A cutter bar on a cart folds 72° about an upright hinge. Its swinging plate lies on a fixed support, which is your part.

It sits on a column with a 40 mm shoulder and a 32 mm spigot, 8 mm high. The plate slides in a plane 10 mm above the shoulder. Angles run anticlockwise from straight ahead, seen from above:

- an M10 clamp lever with a 22 mm collar, at radius 42 and 54°, presses the plate down;
- a 6 mm spring pin with a 90° cone rides in the plate at radius 42, at 310° with the bar out and 238° folded;
- two M12x1 switches look up at the plate from below, at radius 80, at 90° and 18°.

Drag turns the hinge with 43 N m. If the bar hits a post, the pin must ride out undamaged. Outdoors; 150 a year.

The disc is a friction face, a detent and a switch holder at once. I cut it from 10 mm S235 plate, which fills the height from shoulder to sliding plane and gives the M10 lever a thread one diameter long.

The round part is 116 across, 16 mm beyond the lever's centre, so the whole 11 mm collar radius clamps over solid steel. A full disc out to the switches would be some 186 across. Two ears, 26 wide, reach out to them instead.

The detents are 90° countersinks, 8 mm wide, over 4 mm through holes. The cone seats on their flanks, centres the plate, and is pushed up and out when a post forces the bar.

The centre hole is 32.4, for the spigot. The spigot ends 2 mm below the top face, so the weld there stays clear of the plate. Threads and countersinks are drilled in a jig after laser cutting.

The part in FreeCAD (millimetres):

```python
"""Index disc."""

import math
import FreeCAD as App
import Part
from FreeCAD import Vector

FOLD_RANGE = 72
COLUMN_SPIGOT = 32
DISC_D = 116
DISC_T = 10
LOCK_R = 42
LEVER_ANGLE = 90 - FOLD_RANGE / 2
INDEX_ANGLE = 310
INDEX_HOLE = 4
INDEX_SINK = 8  # the pin's cone rides out of its countersink, so a bar that meets a post swings back against the clamp's friction
FOLD_SWITCH_R, FOLD_SWITCH_EAR, FOLD_SWITCH_SINK, FOLD_TAIL_ANGLE = 80, 26, 16, 90  # two switches in the disc's ears see the plate's tail: bar out, and bar folded


def polar(radius, angle):
    return radius * math.cos(math.radians(angle)), radius * math.sin(math.radians(angle))


def ear(angle):
    r = FOLD_SWITCH_EAR / 2
    a, b = Vector(0, -r, 0), Vector(FOLD_SWITCH_R, -r, 0)
    c, d = Vector(FOLD_SWITCH_R, r, 0), Vector(0, r, 0)
    wire = Part.Wire([
        Part.makeLine(a, b),
        Part.Arc(b, Vector(FOLD_SWITCH_R + r, 0, 0), c).toShape(),
        Part.makeLine(c, d),
        Part.makeLine(d, a),
    ])
    solid = Part.Face(wire).extrude(Vector(0, 0, DISC_T))
    return solid.rotated(Vector(0, 0, 0), Vector(0, 0, 1), angle)


def hole(x, y, d):
    return Part.makeCylinder(d / 2, DISC_T + 2, Vector(x, y, -1))


def countersink(x, y, d):
    """A 90 degree cone, as deep as its radius."""
    return Part.makeCone(0, d / 2, d / 2, Vector(x, y, DISC_T - d / 2))


INDEX_HOLES = [polar(LOCK_R, INDEX_ANGLE - a) for a in (0, FOLD_RANGE)]
FOLD_SWITCH_HOLES = [polar(FOLD_SWITCH_R, FOLD_TAIL_ANGLE - a) for a in (0, FOLD_RANGE)]

disc = Part.makeCylinder(DISC_D / 2, DISC_T)
disc = disc.multiFuse([ear(FOLD_TAIL_ANGLE - a) for a in (0, FOLD_RANGE)]).removeSplitter()

disc = disc.cut(hole(0, 0, COLUMN_SPIGOT + 0.4))
disc = disc.cut(hole(*polar(LOCK_R, LEVER_ANGLE), 10))
for x, y in INDEX_HOLES:
    disc = disc.cut(hole(x, y, INDEX_HOLE)).cut(countersink(x, y, INDEX_SINK))
for x, y in FOLD_SWITCH_HOLES:
    disc = disc.cut(hole(x, y, 12)).cut(countersink(x, y, FOLD_SWITCH_SINK))

result = disc.removeSplitter()
Part.show(result)
```
